- Closes the fourth side of a lift carriage round a 36 mm square mast, and carries rollers.
- Datum: mast axis; z 0 at arm height; x toward the lid, y to the rear. The mast's face is at x 18.
- Carriage body: face at x 18.5, M4 threads at y ±28, z 8 and 96. Peelable shims, 0.5 mm in all, lie between.
- Two side rollers, 17 mm in diameter, need 38 mm between cheeks. Axes along y at x 26.5, z 18 and 88; pins 6 x 50 mm, which must be replaceable. About 140 N each.
- Four more rollers have their pins along x, at y ±26.5, z -10 and 80, ending at x 25; about 185 N at each end. The lid must slide off them.
- The two rear pins must be adjustable toward the mast.
- Outer cover: inside at x 37.5, y -63.5 and 35.5, z -21.5 and 102.5.
- Fifty needed yearly; indoor use.

Roller axes must stay parallel under 140 to 185 N, so the lid is a milled block of 6061, 18 x 72 x 123 mm. It fills the depth to the cover but for 0.5 mm, and clears the mast by 1 mm.

Two openings 38 mm wide, the upper one open at the top, take the side rollers. Their pins are pressed into holes reamed from behind. A 3.5 mm hole runs on to the front face, so a worn roller's pin can be knocked out.

The body carries the other four pins, so the lid only supports their ends. In front it has 6.02 mm seats, which slide off. At the rear it has slots with 1 mm of travel, and an M3 set screw behind each pushes the roller against the mast. The M4 heads are sunk 5 mm to stay under the cover.

CAD program (CadQuery, mm):

```python
"""Carriage lid."""

import cadquery as cq

CLEAR = {2.5: 2.9, 3: 3.4, 4: 4.5, 5: 5.5, 6: 6.6}  # ISO 273 clearance holes
HEAD_ROOM = {2.5: 5.2, 3: 6.2, 4: 8, 5: 9.5}  # counterbores
LEAD_IN = 0.4
PRESS = 0.02

MAST = 36
COVER_W = 80
COVER_Z = (-24, 105)
BODY_Y = (-63.5, 35)
BODY_Z = (-21, 102)
LID_X = (19, 37)
MAST_ROOM, LID_FRONT = 19, -37
ROLLER_D = 17
ROLLER_BEARING = (6, 13, 5)
ROLLER_PIN = 50
PIN_D = ROLLER_BEARING[0] - 0.01
ROLLER_AT = (MAST + ROLLER_D) / 2
ROLLER_SEAT = PIN_D - PRESS
LID_SEAT, PIN_SLOT = ROLLER_BEARING[0] + 0.02, ROLLER_BEARING[0] + 0.05  # the lid slides off the face rollers' pins
FACE_ROLLER_Z, SIDE_ROLLER_Z = (-10, 80), (18, 88)
JACK_TRAVEL = 1
JACK_X = 22.5
LID_SCREWS = [(s * 28, z) for s in (1, -1) for z in (8, 96)]
KNOCK_OUT = 3.5


def block(x, y, z, r):
    """A block between three ranges; its edges along X have the radius r."""
    return (
        cq.Workplane("XY")
        .box(x[1] - x[0], y[1] - y[0], z[1] - z[0], centered=False)
        .translate((x[0], y[0], z[0]))
        .edges("|X")
        .fillet(r)
    )


lid = block(LID_X, (LID_FRONT, BODY_Y[1]), BODY_Z, 1.5)

# windows for the two side rollers
wall, window_y = (MAST_ROOM, COVER_W), (-MAST_ROOM, MAST_ROOM)
lid = lid.cut(block(wall, window_y, (SIDE_ROLLER_Z[0] - 12, SIDE_ROLLER_Z[0] + 12), 3.5))
lid = lid.cut(block(wall, window_y, (SIDE_ROLLER_Z[1] - 12, COVER_Z[1] + 10), 3.5))

# side rollers' pin holes, with holes to knock the pins out, and the set screws' holes
sides = [(z, ROLLER_AT) for z in SIDE_ROLLER_Z]
pin_depth = BODY_Y[1] + ROLLER_PIN / 2 + 1
lid = (
    lid.copyWorkplane(cq.Workplane("ZX", origin=(0, BODY_Y[1], 0)))
    .pushPoints(sides)
    .cskHole(ROLLER_SEAT, ROLLER_SEAT + 2 * LEAD_IN, 90, depth=pin_depth)
    .pushPoints(sides)
    .hole(ROLLER_BEARING[0] - 0.2, pin_depth + 0.6)  # run-out for the reamer
    .pushPoints(sides)
    .hole(KNOCK_OUT)
    .pushPoints([(z, JACK_X) for z in FACE_ROLLER_Z])
    .hole(3, BODY_Y[1] - ROLLER_AT)
)

# face rollers: pin holes in front and slots behind
face_depth = ROLLER_PIN / 2 + 1 - MAST_ROOM
lid = (
    lid.copyWorkplane(cq.Workplane("ZY", origin=(MAST_ROOM, 0, 0)))
    .pushPoints([(z, -ROLLER_AT) for z in FACE_ROLLER_Z])
    .cskHole(LID_SEAT, LID_SEAT + 2 * LEAD_IN, 90, depth=face_depth)
)
slots = (
    cq.Workplane("YZ", origin=(MAST_ROOM, 0, 0))
    .pushPoints([(ROLLER_AT, z) for z in FACE_ROLLER_Z])
    .slot2D(JACK_TRAVEL + PIN_SLOT, PIN_SLOT)
    .extrude(face_depth)
)
lid = lid.cut(slots)

# screw holes
lid = (
    lid.copyWorkplane(cq.Workplane("YZ", origin=(LID_X[1], 0, 0)))
    .pushPoints(LID_SCREWS)
    .cboreHole(CLEAR[4], HEAD_ROOM[4], 5)
)

result = lid
```
